Job: the large wheel of a belt stage between a servo motor and the lifting shaft of a robot. The shaft must turn at a third of the motor's speed. The motor's pulley has 20 teeth of 3 mm pitch (GT3), the belt is 9 mm wide, and the motor's pulley has a flange on the housing side only.

Distances are from the housing's front face, outward. The belt's middle is at 15.5 mm. The shaft is 8 mm in diameter and ends at 29 mm, with a flat 0.5 mm deep from 20 mm to its end. Close to the housing, four M4 cap screws lock the motor's sliding plate. They sit at ±14 mm both ways from the shaft, and their heads end at 8 mm. They have to be tightened with the belt on and tensioned.

Peak torque on the shaft is 2.7 N m. The brake is on the shaft itself, so it doesn't rely on this wheel. One per robot, 150 a year.

A third of the speed means 60 teeth, so the wheel is 56.5 mm across and covers the four locking screws. That is the real problem here. I drill four 8 mm holes through the wheel at ±14 mm. Turned to line up, they let the key and even the 7 mm screw heads through while the belt is tight. Each hole leaves over 3 mm to the tooth roots and clears the 20 mm hub.

It is turned from 6061, with milled teeth. The toothed part is 10 mm wide and starts 2.5 mm in front of the screw heads. A single flange, 60 mm across, sits on the outer side; the motor's pulley guards the other.

The hub also points outward, where a key reaches it, and ends 0.5 mm before the shaft does. An M4 set screw bears on the shaft's flat. At rest the brake holds the column without this wheel, but while the axis moves the column hangs on this screw. Handbooks give an M4 set screw about 1.6 kN of hold, which is 6.4 N m at the shaft's 4 mm radius. That is 2.4 times the peak, and under a changing load they ask for at least 4, so the screw as drawn isn't enough, even with thread lock. A slotted spring pin, 3 mm across and 18 mm long, must go through hub and shaft in its place. It takes about 6.3 kN in double shear, which is 25 N m at the same radius and nine times the peak. With the screw as drawn, should it slip, the column drops until the brake sets.

CAD program (build123d, mm):

```python
"""Z reduction pulley. z = 0 is the belt's middle, 15.5 mm from the housing's front face; outward is -z."""

import math
from collections import namedtuple
from functools import cache
from build123d import *

PX = (1, 0, 0)
PY = (0, 1, 0)
PZ = (0, 0, 1)
CUT, OWN = Mode.SUBTRACT, Location()
DOWN = (Align.CENTER, Align.CENTER, Align.MAX)


def place(frame, at, up=PZ, x=None):
    """A frame at a point of another one, with its z along up."""
    return frame * Plane(origin=at, x_dir=x or (PY if up[0] else PX), z_dir=up).location


def grid(across, along):
    return [(i * across / 2, k * along / 2) for i in (-1, 1) for k in (-1, 1)]


PITCH = {2: 0.4, 2.5: 0.45, 3: 0.5, 4: 0.7, 5: 0.8, 6: 1.0}
LEAD_IN = 0.4
Bearing = namedtuple("Bearing", "bore ring outside width")
B6804 = Bearing(20, 23.8, 32, 7)
Belt = namedtuple("Belt", "pitch cord back groove depth flange")
GT3 = Belt(3, 0.38, 1.2, 2.1, 1.2, 1.4)
Pulley = namedtuple("Pulley", "belt teeth width bore hub hub_l screw screw_l")
CROSS_PIN_D = 3.5
Z_PULLEY = Pulley(GT3, 60, 10, 8, 20, 7, 4, 6)
THETA_PULLEY = Pulley(GT3, 48, 10, 20, 32, 7, 4, 6)
FLANGE_T, KEY_HOLE = 1, 8


def tip_r(pulley):
    return round(pulley.teeth * pulley.belt.pitch / math.tau - pulley.belt.cord, 2)


def hub_middle(pulley):
    return -(pulley.width + pulley.hub_l) / 2 - FLANGE_T


Z_MOTOR_LOCKS = grid(28, 28)


def at_z(z):
    return Plane.XY.offset(z)


def outline(*corners):
    """A polygon; a third number rounds that corner."""
    with BuildSketch() as sketch:
        with BuildLine():
            Polyline(*[corner[:2] for corner in corners], close=True)
        make_face()
        for u, v, radius in (corner for corner in corners if len(corner) == 3):
            fillet(sketch.vertices().sort_by_distance((u, v, 0))[0], radius)
    return sketch.sketch


def circles(d, points=((0, 0),)):
    with BuildSketch() as sketch:
        with Locations(*points):
            Circle(d / 2)
    return sketch.sketch


def half_section(*corners):
    """(radius, z) corners of a turned piece."""
    return Plane.XZ * outline(*corners)


def seats_in(frame, seats):
    return [frame.inverse() * seat for seat in seats]


def thread_holes(frame, mouths, d, depth, blind=True):
    """Tapped holes from their mouths; a blind one has its core hole two pitches deeper, and the drill's point."""
    core, run_on = (d - PITCH[d]) / 2, depth + 2 * PITCH[d]
    with Locations(*seats_in(frame, mouths)):
        Cylinder(d / 2, depth, align=DOWN, mode=CUT)
        if blind:
            Cylinder(core, run_on, align=DOWN, mode=CUT)
            with Locations((0, 0, -run_on)):
                Cone(0, core, core * math.tan(math.radians(20)), align=DOWN, mode=CUT)


def plain_holes(frame, mouths, d, depth, lead_in=0):
    with Locations(*seats_in(frame, mouths)):
        Cylinder(d / 2, depth, align=DOWN, mode=CUT)
        if lead_in:
            Cone(d / 2 - lead_in, d / 2 + lead_in, 2 * lead_in, align=DOWN, mode=CUT)


def pulley_profile(pulley):
    """(radius, z) of the blank from the toothed end to the hub; the belt runs at z = 0."""
    top, tip = pulley.width / 2, tip_r(pulley)
    flange, hub_end = round(tip + pulley.belt.flange), -top - FLANGE_T - pulley.hub_l
    nose = [(B6804.ring / 2 - 0.2, hub_end), (B6804.ring / 2 - 0.2, hub_end - 1)] if pulley is THETA_PULLEY else []
    return [(tip, top), (tip, -top), (flange, -top), (flange, -top - FLANGE_T), (pulley.hub / 2, -top - FLANGE_T), (pulley.hub / 2, hub_end), *nose]


def tooth_grooves(wheel):
    with BuildSketch() as sketch:
        with PolarLocations(tip_r(wheel) - wheel.belt.depth + wheel.belt.groove, wheel.teeth):
            SlotOverall(2 * wheel.belt.groove, wheel.belt.groove)
    return sketch.sketch


def toothed_pulley(pulley):
    profile, bore = pulley_profile(pulley), pulley.bore / 2
    top, end, mouth = profile[0][1], profile[-1][1], place(OWN, (pulley.hub / 2, 0, hub_middle(pulley)), PX)
    with BuildPart() as part:
        revolve(half_section(*profile, (bore + LEAD_IN, end), (bore, end + LEAD_IN), (bore, top - LEAD_IN), (bore + LEAD_IN, top)), Axis.Z)
        extrude(at_z(top) * tooth_grooves(pulley), -pulley.width, mode=CUT)
        if pulley.screw:
            thread_holes(OWN, [mouth], pulley.screw, pulley.hub / 2, blind=False)
        else:
            plain_holes(OWN, [mouth], CROSS_PIN_D, pulley.hub)
    return part.part


@cache
def make_z_reduction_pulley():
    """The motor plate's four screws are locked through it, with the belt under tension."""
    with BuildPart() as part:
        add(toothed_pulley(Z_PULLEY))
        extrude(circles(KEY_HOLE, Z_MOTOR_LOCKS), Z_PULLEY.width, both=True, mode=CUT)
    return part.part


result = make_z_reduction_pulley()
```
